Please design the small gear on the motor that swings our welding robot. Distances are from the motor's mounting flange.

The motor shaft is 35 mm thick, from a shoulder at 8 mm to its end at 79 mm. It carries a 10 × 8 × 50 mm key, sunk 5 mm into the shaft and lying from 25 to 75 mm, and has an M8 thread in its end. The mating wheel has 120 teeth of module 2.5, lies from 54 to 78 mm, and its axis is 185 mm from the motor's. The motor goes in with the gear already fitted, through an 84 mm hole.

Peak torque at the motor is 60 N m, with constant reversing, and speed reaches 3,200 rpm. The gears run in grease. The gear must come off for a motor change. Quantity: 1,000 a year.

The centre distance fixes the teeth: 2 × 185 / 2.5 = 148 in all, less 120, leaves 28. Their tips measure 75 mm, so the gear passes the 84 mm hole.

Reversing load on few teeth wears them fast. I take 16MnCr5, hobbed, case hardened and ground. The teeth run from 52 to 80 mm, 2 mm past the wheel on each side, so small axial errors cost no contact. At 60 N m the tooth force is 60 / 0.035 = 1.7 kN.

Behind the teeth a 56 mm hub reaches back to the shaft's shoulder and leaves 7.2 mm of steel over the keyway. The key's 40 mm of straight flank stands 3 mm into the hub: 3,430 N / 120 mm² = 29 MPa.

The gear ends 1 mm beyond the shaft, so an end screw and washer clamp the gear against the shoulder and not the shaft's own end.

CAD program (CadQuery, mm):

```python
"""J1 pinion."""

import math
import cadquery as cq


def polar(radius, angle):
    return radius * math.cos(math.radians(angle)), radius * math.sin(math.radians(angle))


# DIN 6885; seat: its depth in the shaft
MAIN_KEY_WIDTH, MAIN_KEY_HEIGHT, MAIN_KEY_SEAT = 10, 8, 5
MAIN_MOTOR_SHAFT, MAIN_MOTOR_REACH = 35, 79
SHAFT_SHOULDER = 8  # from a motor's flange to the shoulder of its shaft
J1_MODULE = 2.5
J1_TEETH = 28


def turned(hub_d, hub_end, outside_d, end, bore_d, edge=0.5):
    """A round body about z; square outside corners are chamfered."""
    section = [
        (bore_d / 2, SHAFT_SHOULDER),
        (hub_d / 2, SHAFT_SHOULDER),
        (hub_d / 2, hub_end),
        (outside_d / 2, hub_end),
        (outside_d / 2, end),
        (bore_d / 2, end),
    ]
    return (
        cq.Workplane("YZ")
        .polyline(section)
        .close()
        .revolve(360, (0, 0), (0, 1))
        .faces("<Z or >Z")
        .edges()
        .chamfer(edge)
        .edges(cq.selectors.RadiusNthSelector(-1))
        .edges("<Z")
        .chamfer(edge)
    )


def keyway(bore_d, ends):
    top = bore_d / 2 - MAIN_KEY_SEAT + MAIN_KEY_HEIGHT + 0.3
    return cq.Workplane("XY", origin=(0, 0, ends[0])).box(
        top, MAIN_KEY_WIDTH, ends[1] - ends[0], centered=(False, True, False)
    )


def half_tooth(module, teeth, radius, backlash):
    """Half the angle of an involute tooth at that radius, in degrees."""
    pressure, pitch_r = math.radians(20), module * teeth / 2
    here = math.acos(min(pitch_r * math.cos(pressure) / radius, 1))
    return math.degrees((math.pi * module / 2 - backlash) / (2 * pitch_r) + math.tan(pressure) - pressure - math.tan(here) + here)


def hobbed(module, teeth, ends, backlash=0.1):
    """The gaps of a spur gear; a tooth stands on +x."""
    pitch_r, half = module * teeth / 2, 180 / teeth
    flank = [(r, half_tooth(module, teeth, r, backlash)) for r in (pitch_r + f * module for f in (1.2, 0.1, -0.8))]
    root = (pitch_r - 1.25 * module, half - math.degrees(0.33 * module / pitch_r))
    gaps = (
        cq.Workplane("XY", origin=(0, 0, ends[0]))
        .circle(pitch_r + 2 * module)
        .moveTo(*polar(flank[0][0], -flank[0][1]))
    )
    for k in range(teeth):
        falling = [polar(r, 2 * half * k + a) for r, a in (*flank, root)]
        rising = [polar(r, 2 * half * (k + 1) - a) for r, a in (root, *flank[::-1])]
        gaps = (
            gaps.lineTo(*falling[0])
            .threePointArc(falling[1], falling[2])
            .lineTo(*falling[3])
            .lineTo(*rising[0])
            .lineTo(*rising[1])
            .threePointArc(rising[2], rising[3])
        )
    return gaps.close().extrude(ends[1] - ends[0])


end = MAIN_MOTOR_REACH + 1
pinion = (
    turned(56, end - 28, J1_MODULE * (J1_TEETH + 2), end, MAIN_MOTOR_SHAFT)
    .cut(keyway(MAIN_MOTOR_SHAFT, (SHAFT_SHOULDER, end)))
    .cut(hobbed(J1_MODULE, J1_TEETH, (end - 28, end)))
)

result = pinion
```
